The trolley's tow bar steers about an upright shoulder screw under the middle of the front tube. Please design what that screw goes into. The tube is 50 wide and 30 high with a 1.5 mm wall and corners of 3 mm radius, and its underside is your datum. The screw comes from below: a 12 mm shoulder 20 long, then M10 thread 16 long. The shoulder must stop against a flat, square face, because its length sets the play of the swivel block that turns on it. Reckon with 360 N of level pull at the middle of the shoulder, in any direction. It is used outdoors, and there are 20 a year.

A 1.5 mm tube wall cannot hold an M10 thread, so I weld a round boss under it, turned from S355 bar. It is 20 long: the screw's 16 mm of thread goes in completely and still ends 4 mm below the tube.

The lathe faces the end square to the bore, which gives the shoulder its stop. The diameter is 36, leaving 7 mm of tube on each side, of which 4 mm is flat and takes the weld. The pull acts 10 mm below the boss, so 30 mm below the tube: 360 N makes 10.8 N m. Round a 36 mm circle, even a weld with a 2 mm throat sees only about 5 MPa.

The M10 thread runs right through. Paint follows after welding, with a short M10 bolt screwed in: its head keeps the paint off the thread and off the shoulder's stop.

The model, in CadQuery:

```python
"""Tow boss, as it hangs under the tube: the shoulder stops against its lower face, z = 0, and the tube's underside is at z = 20."""

import cadquery as cq

TOW_BOSS = (36, 20)
BOSS_THREAD = 10

outside, length = TOW_BOSS

result = (
    cq.Workplane("XY")
    .circle(outside / 2)
    .circle(BOSS_THREAD / 2)
    .extrude(length)
)
```
